The control pendant of a machining centre, about 25 kg, hangs in front of the machine from this boom, which also leads its cables in from behind. The boom lies on a steel plate, 310 mm wide, on the machine's roof, whose front edge is 170 mm behind the pendant's swivel axis and whose middle is 20 mm left of it; a 2 mm sheet cap is welded over the boom's front end; the pendant hangs from a hollow spigot with a 59.9 mm neck and an 80 mm flange, put in from above, and its centre of mass lies about 0.1 m to one side. An 8 mm pin on the pendant, 47 mm from the axis, rises 3 mm past the boom's underside and must limit the swing to 60°, from 10° rearward to 50° forward of the line that runs right from the axis; 120 are needed a year, for shops with coolant mist.

Cables have to run inside, and the pendant's weight hangs to one side and twists the boom. A closed box section answers both, so I saw it from 240 x 120 x 4 mm tube in S235, painted after welding because of the coolant mist. Strength doesn't decide: swung forward, the pendant's weight hangs about 247 mm in front of the plate's edge and bends the boom there with 25 x 9.81 x 0.247 = 61 N m, which is 0.5 MPa.

The spigot turns in a 60 mm hole in the lower wall and rests there on its flange. This hole is masked from the paint and greased instead: the neck has only 0.1 mm of play in it, and a coat of 0.06 mm all round would take 0.12 mm. An 84 mm hole in the upper wall lets the 80 mm flange in. Left open above the hollow spigot, it would let coolant that settles from the mist drip through into the pendant. So once the cables are in, a 100 mm disc of painted 2 mm sheet is bedded over it in silicone sealant, on a rim 8 mm wide all round. Round the swivel, an arc slot 8.3 mm wide in the lower wall takes the pin, and its ends are the stops.

The boom is 450 mm long, 200 mm of it on the plate. Its rear end is cut at 45° and left open, and the cables enter there. The boom is welded to the plate along both sides, with a seam 4 mm thick over the 200 mm that lie on it, laid in the groove under the tube's rounded edge; the plate stands out 35 mm on each side for this. About the middle of the seams, the pendant's weight bends them with 25 x 9.81 x 0.347 = 85 N m, which is 85000 / (2 x 4 x 200² / 6) = 1.6 MPa. Two plug welds through the lower wall would be less welding, but the weight would lift the boom at them, 110 mm behind the plate's edge, with 61 / 0.11 = 550 N, and plug welds shouldn't carry pull, even in the 12 mm holes that a 4 mm wall asks for.

The part in CadQuery (millimetres):

```python
"""Boom. x runs right from the machine's spindle axis, y rearward from the front edge of the plate on the roof, z up from the floor."""

import math
import cadquery as cq

TOP_Z = 1800
BOX_WALL = 4
SWIVEL = (930, -170)
PENDANT_TURN = 10
PENDANT_SWING = 60
SWIVEL_PIN_R = 47
BOOM_X, BOOM_Y, BOOM_Z = (790, 1030), (-250, 200), (TOP_Z + 6, TOP_Z + 126)

WIDTH, LENGTH, HEIGHT = BOOM_X[1] - BOOM_X[0], BOOM_Y[1] - BOOM_Y[0], BOOM_Z[1] - BOOM_Z[0]
CENTRE = (sum(BOOM_X) / 2, sum(BOOM_Y) / 2, sum(BOOM_Z) / 2)
SLOT_W = 8.3


def polar(radius, angle, about=(0, 0)):
    return about[0] + radius * math.cos(math.radians(angle)), about[1] + radius * math.sin(math.radians(angle))


# box tube, welded to the plate along both sides
boom = cq.Workplane("XY", origin=CENTRE).box(WIDTH, LENGTH, HEIGHT).edges("|Y").fillet(2 * BOX_WALL)
bore = (
    cq.Workplane("XY", origin=CENTRE)
    .box(WIDTH - 2 * BOX_WALL, LENGTH, HEIGHT - 2 * BOX_WALL)
    .edges("|Y")
    .fillet(BOX_WALL)
)
boom = boom.cut(bore)

# sloping end
slope = (
    cq.Workplane("YZ", origin=(BOOM_X[0], 0, 0))
    .polyline([(BOOM_Y[1], BOOM_Z[0]), (BOOM_Y[1], BOOM_Z[1]), (BOOM_Y[1] - 120, BOOM_Z[1])])
    .close()
    .extrude(WIDTH)
)
boom = boom.cut(slope)

# swivel holes; a disc is sealed over the upper one once the cables are in
floor = cq.Workplane("XY", origin=(0, 0, BOOM_Z[0]))
boom = boom.cut(floor.pushPoints([SWIVEL]).circle(60 / 2).extrude(HEIGHT))
boom = boom.cut(
    cq.Workplane("XY", origin=(0, 0, BOOM_Z[1] - 4)).pushPoints([SWIVEL]).circle(84 / 2).extrude(4)
)

# the stop pin's slot
first, middle, last = [PENDANT_TURN - k * PENDANT_SWING / 2 for k in range(3)]
inner, outer = SWIVEL_PIN_R - SLOT_W / 2, SWIVEL_PIN_R + SLOT_W / 2
first_tip = polar(SLOT_W / 2, first + 90, polar(SWIVEL_PIN_R, first, SWIVEL))
last_tip = polar(SLOT_W / 2, last - 90, polar(SWIVEL_PIN_R, last, SWIVEL))
slot = (
    cq.Workplane("XY", origin=(0, 0, BOOM_Z[0]))
    .moveTo(*polar(outer, first, SWIVEL))
    .threePointArc(polar(outer, middle, SWIVEL), polar(outer, last, SWIVEL))
    .threePointArc(last_tip, polar(inner, last, SWIVEL))
    .threePointArc(polar(inner, middle, SWIVEL), polar(inner, first, SWIVEL))
    .threePointArc(first_tip, polar(outer, first, SWIVEL))
    .close()
    .extrude(4)
)

result = boom.cut(slot)
```
